- Crosspiece of a gantry: runs sideways on a bridge behind it and guides a vertical mast in front.
- Datum: the plate's middle. Behind: four size 20 blocks, 45 mm left and right, 55 and 175 mm down. In front: four more, 37.5 mm left and right, 167 mm up and 115 mm down. The two sets' mounting planes are 26 mm apart.
- A belt 30 mm wide runs sideways at the front plane, 55 mm down; both ends are fixed here with 590 N.
- A pinion, 84 mm across and 20 wide, turns on a 34 mm shaft 75 mm up, 5 mm right. Its axis lies 7 mm behind the rear plane, and it meets a rack in front. Its bearings need carriers at both sides.
- The upper front blocks pull with up to 1.3 kN together.
- A clamp holds each end of the belt, 73 mm left and right, with M5 screws 24 mm above and below the belt's middle.
- The top and bottom edges each carry an end plate on two M6 screws, 40 mm left and right. Shock absorbers meet these plates, and the bare side edges 175 mm down.
- Also behind: a cable chain's arm on two M6 screws, 31 and 59 mm left, 22 mm up; an input box on two M4, 52 mm left and right, 167 mm up; the pinion's lubricator on two M4, 14 mm left and 24 mm right, 136 mm up.
- Three a year, indoors.

Both guide sets and the gear mesh depend on this piece, so I mill it from one 6061-T6 plate, 176 x 420 x 26 mm. The faces for each set of blocks are cut in one set-up. A welded bracket would need the same milling afterwards.

The pinion reaches through a 30 x 94 mm window. Its shaft dips 10 mm into the back, so an 11 mm deep way crosses the full width. Beside the window only 15 mm of thickness is left there. The upper blocks' 1.3 kN acts 111 mm above the way's lower edge: 144 N m on 146 x 15 mm gives about 26 MPa.

The belt lies in a groove 2.5 mm deep between the front blocks, with six tooth slots at each end. Block screws enter from the opposite face in counterbores 12 mm deep.

The side edges have M6 threads and two 6 mm dowel holes each. The dowels keep the bearing carriers in line and hold the mesh.

The model, in FreeCAD:

```python
"""Carriage plate. Its back on z = 0, y from its middle. The X blocks lie on the back, the Z blocks and the belt on the front."""

import math
import FreeCAD as App
import Part
from FreeCAD import Vector

BELT_W = 30
BELT_T = 2.5
BELT_PITCH = 8
BELT_GROOVE = BELT_W + 1
TOOTH_GAP = 6
TOOTH_DEPTH = 3.4
CLAMP_L = 28
CLAMP_SCREW = 24
CLAMP_TEETH, TOOTH_SLOT = [BELT_PITCH * (1 - k) for k in range(6)], BELT_W - 2  # from a clamp's screws, outward
BLOCKS = {25: (48, 84, 36, 35, 35), 20: (44, 77.5, 30, 32, 36)}
X_LEVELS = (2600, 2720)  # heights over the floor of the two rows of rear blocks; the belt runs at the upper one
IO_SCREWS = (-52, 52)
PLATE_W = 176
PLATE_T = 26
PLATE_Z = (2565, 2985)
X_BLOCKS, Z_BLOCKS, Z_RAILS, SHAFT_WAY = 45, (2660, 2942), 37.5, (38, 11)
PINION_W = 20
PINION_Z = 2850
RACK_X = 5
Z_CHEEK_SCREWS = (-68, -52, 52, 68)
Z_CHEEK_DOWELS = (-36, 36)
OILER_Z, OILER_SCREWS = 2911, (-19, 19)
END_SCREWS = (-40, 40)
X_ARM_X, X_ARM_SCREWS, X_ARM_Z = -45, (-14, 14), 2797
METRIC = {4: (0.7, 4.5, 7, 8), 5: (0.8, 5.5, 8.5, 10), 6: (1, 6.6, 10, 11), 8: (1.25, 9, 13, 15), 10: (1.5, 11, 16, 18)}
DOWEL_D, DOWEL_L = 6, 20
LEAD_IN = 0.5
UP = Vector(0, 0, 1)
DOWN = Vector(0, 0, -1)


def drill(solid, points, way, d, depth):
    return solid.cut([Part.makeCylinder(d / 2, depth, p, way * -1) for p in points])


def tap(solid, points, way, m, depth):
    """A blind thread, with its core hole three pitches deeper."""
    pitch = METRIC[m][0]
    solid = drill(solid, points, way, m, depth)
    return drill(solid, points, way, m - pitch, depth + 3 * pitch)


def clearance(solid, points, way, m, depth, sunk=0):
    solid = drill(solid, points, way, METRIC[m][1], depth)
    if sunk:
        solid = drill(solid, points, way, METRIC[m][3], sunk)
    return solid


def fit_bore(solid, points, way, d, depth):
    """An H7 bore with its lead-in."""
    solid = drill(solid, points, way, d, depth)
    return solid.cut([Part.makeCone(d / 2 + LEAD_IN, d / 2, LEAD_IN, p, way * -1) for p in points])


def block(x, y, z):
    """A box between pairs of coordinates; a single number is a width about 0."""
    spans = [s if isinstance(s, tuple) else (-s / 2, s / 2) for s in (x, y, z)]
    return Part.makeBox(*(b - a for a, b in spans), Vector(*(a for a, b in spans)))


def plate(corners, radius, thickness):
    """Extrudes an outline with rounded corners."""
    outline = Part.Face(Part.makePolygon(corners + corners[:1]))
    solid = outline.extrude(Vector(0, 0, thickness))
    return solid.makeFillet(radius, [e for e in solid.Edges if e.BoundBox.ZLength > thickness / 2])


def rectangle(x0, x1, y0, y1):
    return [Vector(x0, y0, 0), Vector(x1, y0, 0), Vector(x1, y1, 0), Vector(x0, y1, 0)]


def tooth_slots(solid, clamps, y, top):
    """Across the belt's groove: under each clamp, six teeth of the belt lie in them."""
    r = TOOTH_GAP / 2
    y0, y1 = y - TOOTH_SLOT / 2, y + TOOTH_SLOT / 2
    slots = []
    for x in tooth_places(clamps):
        a, b = Vector(x + r, y0, top), Vector(x + r, y1, top)
        c, d = Vector(x - r, y1, top), Vector(x - r, y0, top)
        outline = Part.Wire([
            Part.LineSegment(a, b).toShape(),
            Part.Arc(b, Vector(x, y1 + r, top), c).toShape(),
            Part.LineSegment(c, d).toShape(),
            Part.Arc(d, Vector(x, y0 - r, top), a).toShape(),
        ])
        slots.append(Part.Face(outline).extrude(Vector(0, 0, -BELT_T - TOOTH_DEPTH)))
    return solid.cut(slots)


def tooth_places(clamps):
    return sorted(x + math.copysign(1, x) * tooth for x in clamps for tooth in CLAMP_TEETH)


def block_holes(size):
    """Along and across the rail."""
    across, along = BLOCKS[size][3:]
    return [(i * along / 2, j * across / 2) for i in (-1, 1) for j in (-1, 1)]


X_BLOCK_SCREWS = [(s * X_BLOCKS + x, level + z) for s in (-1, 1) for level in X_LEVELS for x, z in block_holes(20)]
Z_BLOCK_SCREWS = [(s * Z_RAILS + x, level + z) for s in (-1, 1) for level in Z_BLOCKS for z, x in block_holes(20)]
X_CLAMPS = (-(PLATE_W - CLAMP_L) / 2 + 1, (PLATE_W - CLAMP_L) / 2 - 1)
PLATE_MID = sum(PLATE_Z) / 2

half, y = (PLATE_Z[1] - PLATE_Z[0]) / 2, lambda height: height - PLATE_MID
part = plate(rectangle(-PLATE_W / 2, PLATE_W / 2, -half, half), 3, PLATE_T)
part = part.cut(block(PLATE_W, (y(X_LEVELS[1]) - BELT_GROOVE / 2, y(X_LEVELS[1]) + BELT_GROOVE / 2), (PLATE_T - BELT_T, PLATE_T)))
part = part.cut(block(PLATE_W, (y(PINION_Z) - SHAFT_WAY[0] / 2, y(PINION_Z) + SHAFT_WAY[0] / 2), (0, SHAFT_WAY[1])))  # the pinion shaft's way
window_w, window_l = PINION_W + 10, 94
part = part.cut(plate(rectangle(RACK_X - window_w / 2, RACK_X + window_w / 2, y(PINION_Z) - window_l / 2, y(PINION_Z) + window_l / 2), 7, PLATE_T))
part = clearance(part, [Vector(x, y(z), PLATE_T) for x, z in X_BLOCK_SCREWS], UP, 5, PLATE_T, 12)
part = clearance(part, [Vector(x, y(z), 0) for x, z in Z_BLOCK_SCREWS], DOWN, 5, PLATE_T, 12)
part = tooth_slots(part, X_CLAMPS, y(X_LEVELS[1]), PLATE_T)
part = drill(part, [Vector(x, y(X_LEVELS[1]) + s * CLAMP_SCREW, 0) for x in X_CLAMPS for s in (-1, 1)], DOWN, 5, PLATE_T)
part = drill(part, [Vector(X_ARM_X + x, y(X_ARM_Z), 0) for x in X_ARM_SCREWS], DOWN, 6, PLATE_T)
part = drill(part, [Vector(x, y(Z_BLOCKS[1]), 0) for x in IO_SCREWS] + [Vector(RACK_X + x, y(OILER_Z), 0) for x in OILER_SCREWS], DOWN, 4, PLATE_T)
for s in (-1, 1):
    part = tap(part, [Vector(s * PLATE_W / 2, y(PINION_Z) + z, PLATE_T / 2) for z in Z_CHEEK_SCREWS], Vector(s, 0, 0), 6, 14)
    part = fit_bore(part, [Vector(s * PLATE_W / 2, y(PINION_Z) + z, PLATE_T / 2) for z in Z_CHEEK_DOWELS], Vector(s, 0, 0), DOWEL_D, DOWEL_L / 2 + 2)
    part = tap(part, [Vector(x, s * half, PLATE_T / 2) for x in END_SCREWS], Vector(0, s, 0), 6, 13)

result = part.removeSplitter()
Part.show(result)
```
